- The job: hold the far ends of two gear shafts in a small toy gearbox, so that a child can build the train before closing the case.
- Datum: output axle; x rearward, y up, z outward from the middle plane.
- It pushes by hand, below 40 N, on two round 3.5 mm spigots at (−10.9, 0) and (12.3, 0), from shoulders at z 2.3 to tips at z 5.
- Output axle: 2.74 mm at z 4.5, narrowing 0.5° a side; 55 rpm, up to 6 N across it.
- Steel pin: 1.5 mm, at (−2.6, 9.6), ending at z 6.7.
- Crown wheel on that pin: 15.8 mm across, its hub ending at z 4.4.
- A loose wheel on the axle ends at z −0.1 and must not wander outward.
- The case wall's tube round the axle starts at z 9.
- Yearly need: 100,000.

Three points need joining, two spigots and the steel pin, so the bracket is a triangle with round corners. It is moulded in ABS as a 1.2 mm web inside a rim 2.9 mm high, which is stiff without thick sections.

Each 3.5 mm spigot slips into a hexagonal hole 3.56 mm across flats. Only three ribs grip it, 0.3 mm wide, on alternate flats, standing in to a 3.4 mm circle from z 5 to 3.9. A plain hexagon 3.4 mm across flats would grip on six lines along the whole pin, far too heavily for a child: sleeve, pin and contact lines together give about 0.003 mm per N/mm, so 0.05 mm a side takes 17 N/mm, and two spigots with 2.4 mm of full diameter would need 2 × 6 × 2.4 × 17 × 0.3 = 147 N, against 40 N. With the ribs, 0.8 mm of each bears below the spigot's 0.3 mm lead-in, and the push is about 2 × 3 × 0.8 × 17 × 0.3 = 24 N.

The axle runs in a tapered bore from z 4.5 to 7 with 0.1 mm of play. A 0.2 mm lead-in leaves 2.3 mm to bear, so at 6 N the pressure is 6 / (2.7 × 2.3) = 1.0 MPa. The steel pin ends in a blind socket, which shuts it in.

The loose wheel is kept in place by a shoe that reaches down to z 0. It can't be a full ring: the crown wheel's rim comes within 2.1 mm of the axle's centre, and the shoe has an outer radius of 2.9 mm. So I leave out the half that faces the crown wheel.

The model, in build123d:

```python
"""Gear bracket."""

import math
from build123d import *

RIB_DRAFT = 0.5
WALL = 1.2
EDGE = 0.4  # the steel pin's boss is this much narrower than the round corner under it
ROOT = 0.3  # radius where rims and bosses meet a plate
LEAD_IN = 0.3
PRESS = 0.1
SLIP, CRUSH_D, CRUSH_RIBS = 0.06, 0.3, 3  # the spigots slip in their holes and are tight on short ribs
PLAY = 0.2  # lead-in at the mouth of the axle's bore
END_PLAY = 0.15
HUB_BORE_END = 9
MODULE = 0.5
SHIFT = 0.4
PINION_TEETH = 8
WHEEL_TEETH = 31
CENTRES = MODULE * ((PINION_TEETH + WHEEL_TEETH) / 2 + SHIFT)
MOTOR_SLOPE = 15
LAY_ANGLE = MOTOR_SLOPE + 90
LAY = (CENTRES * math.cos(math.radians(LAY_ANGLE)), CENTRES * math.sin(math.radians(LAY_ANGLE)))
LAY_D = 1.5
LAY_L = 18
LAY_FROM = -11.3
AXLE_D = 2.9
GEAR_PLAY, THRUST = 0.1, 0.1  # bore play, and end play to each neighbour
COLLAR_HIGH = 0.2
OUTPUT_WHEEL = (-6.7, -4.9)
SECOND_WHEEL = (-1.9, -0.3)
BRACKET_POSTS = [(-10.9, 0), (12.3, 0)]
SPIGOT_D, SPIGOT_END = 3.5, 5
SPIGOT_GRIP = 0.8  # length over which each rib bears, below the spigot's lead-in
BRACKET_SEAT, BRACKET_BACK, BRACKET_FACE = 2.3, 4.5, 7.4
BRACKET_SLEEVE_D, APEX_D, APEX_END = 5.6, 4.4, 8
BRACKET_HUB_D, BRACKET_HUB_END, BRACKET_BEARING_END, SHOE_BORE = 6.6, HUB_BORE_END - END_PLAY, 7, 3.3


def polar(radius, angle, centre=(0, 0)):
    return (centre[0] + radius * math.cos(math.radians(angle)), centre[1] + radius * math.sin(math.radians(angle)))


def narrowed(d, length, draft):
    return d - 2 * abs(length) * math.tan(math.radians(draft))


def rise(sketch, z0, z1, draft=0, mode=Mode.ADD):
    """Extrudes a sketch from height z0 to z1; it narrows toward z1 by the draft."""
    faces = [Pos(0, 0, z0) * face for face in sketch.faces()]
    faces = [face if face.normal_at().Z * (z1 - z0) > 0 else -face for face in faces]
    return extrude(faces, amount=abs(z1 - z0), taper=draft, mode=mode)


def turned(places, profile, mode=Mode.ADD):
    """Revolves a profile of (diameter, z) about an upright axis at each place."""
    outline = [(0, profile[0][1]), *[(d / 2, z) for d, z in profile], (0, profile[-1][1])]
    section = Face(Wire.make_polygon([(r, 0, z) for r, z in outline]))
    with Locations(*places):
        add(Solid.revolve(section, 360, Axis.Z), mode=mode)


def post(places, d, z0, z1, draft=RIB_DRAFT, mode=Mode.ADD):
    """A round post, or a cored hole, of diameter d at z0 that narrows toward z1."""
    turned(places, [(d, z0), (narrowed(d, z1 - z0, draft), z1)], mode)


def socket(places, d, mouth, floor, lead=LEAD_IN, draft=0):
    """A hole with a lead-in at its mouth."""
    turned(places, [(d + 2 * lead, mouth), (d, mouth + math.copysign(lead, floor - mouth)), (narrowed(d, floor - mouth, draft), floor)], Mode.SUBTRACT)


def patch(x0, x1, y0, y1, radius=0):
    """A rectangle between four edges."""
    with BuildSketch(mode=Mode.PRIVATE) as shape:
        with Locations(((x0 + x1) / 2, (y0 + y1) / 2)):
            Rectangle(abs(x1 - x0), abs(y1 - y0))
        if radius:
            fillet(shape.vertices(), radius)
    return shape.sketch


def hexagon(across_flats, at=(0, 0), rotation=0):
    with BuildSketch(mode=Mode.PRIVATE) as shape:
        with Locations(at):
            RegularPolygon(across_flats / 2, 6, major_radius=False, rotation=rotation)
    return shape.sketch


def level(part, z):
    """The edges that lie flat at height z."""
    return [e for e in part.edges() if abs(e.bounding_box().min.Z - z) < 1e-4 and abs(e.bounding_box().max.Z - z) < 1e-4]


def bracket_outline(inset=0):
    """A triangle with round corners on the two posts and the lay shaft."""
    with BuildSketch(mode=Mode.PRIVATE) as outline:
        Polygon(*BRACKET_POSTS, LAY, align=None)
        offset(amount=APEX_D / 2 - inset)
    return outline.sketch


def axle_d(z):
    """The diameter of the axle's long end at that place."""
    return narrowed(AXLE_D, z - OUTPUT_WHEEL[1], RIB_DRAFT)


web = BRACKET_BACK + WALL
with BuildPart() as bracket:
    rise(bracket_outline(), BRACKET_BACK, BRACKET_FACE)
    rise(bracket_outline(WALL), BRACKET_FACE, web, mode=Mode.SUBTRACT)
    post(BRACKET_POSTS, BRACKET_SLEEVE_D, BRACKET_BACK, BRACKET_SEAT)
    post(BRACKET_POSTS, BRACKET_SLEEVE_D, BRACKET_BACK, BRACKET_FACE)
    for at in BRACKET_POSTS:  # short ribs on alternate flats grip each round spigot
        rise(hexagon(SPIGOT_D + SLIP, at), BRACKET_SEAT, SPIGOT_END, mode=Mode.SUBTRACT)
        ribs = [polar((SPIGOT_D - PRESS + CRUSH_D) / 2, 30 + 360 * k / CRUSH_RIBS, at) for k in range(CRUSH_RIBS)]
        post(ribs, CRUSH_D, SPIGOT_END, SPIGOT_END - LEAD_IN - SPIGOT_GRIP, 0)
    post(BRACKET_POSTS, SPIGOT_D - 2 * PRESS, BRACKET_FACE, SPIGOT_END, mode=Mode.SUBTRACT)
    post([LAY], APEX_D - EDGE, web, APEX_END)
    socket([LAY], LAY_D + GEAR_PLAY / 2, BRACKET_BACK, LAY_FROM + LAY_L + END_PLAY)
    post([(0, 0)], BRACKET_HUB_D, BRACKET_BACK, BRACKET_HUB_END)
    fillet(level(bracket, web), ROOT)
    # a half ring beside the crown wheel keeps the loose wheel on the axle in its place
    with BuildSketch(mode=Mode.PRIVATE) as shoe:
        Circle(SHOE_BORE / 2 + WALL)
        add(Rot(0, 0, MOTOR_SLOPE) * patch(-CENTRES, CENTRES, 0, CENTRES), mode=Mode.SUBTRACT)
    shoe_end = SECOND_WHEEL[1] + COLLAR_HIGH + THRUST
    rise(shoe.sketch, BRACKET_BACK, shoe_end, RIB_DRAFT)
    post([(0, 0)], SHOE_BORE + THRUST, shoe_end, BRACKET_BACK, mode=Mode.SUBTRACT)
    socket([(0, 0)], axle_d(BRACKET_BACK) + GEAR_PLAY, BRACKET_BACK, BRACKET_BEARING_END, PLAY, RIB_DRAFT)
    post([(0, 0)], BRACKET_HUB_D - 2 * WALL, BRACKET_HUB_END, BRACKET_BEARING_END, mode=Mode.SUBTRACT)

result = bracket.part
```
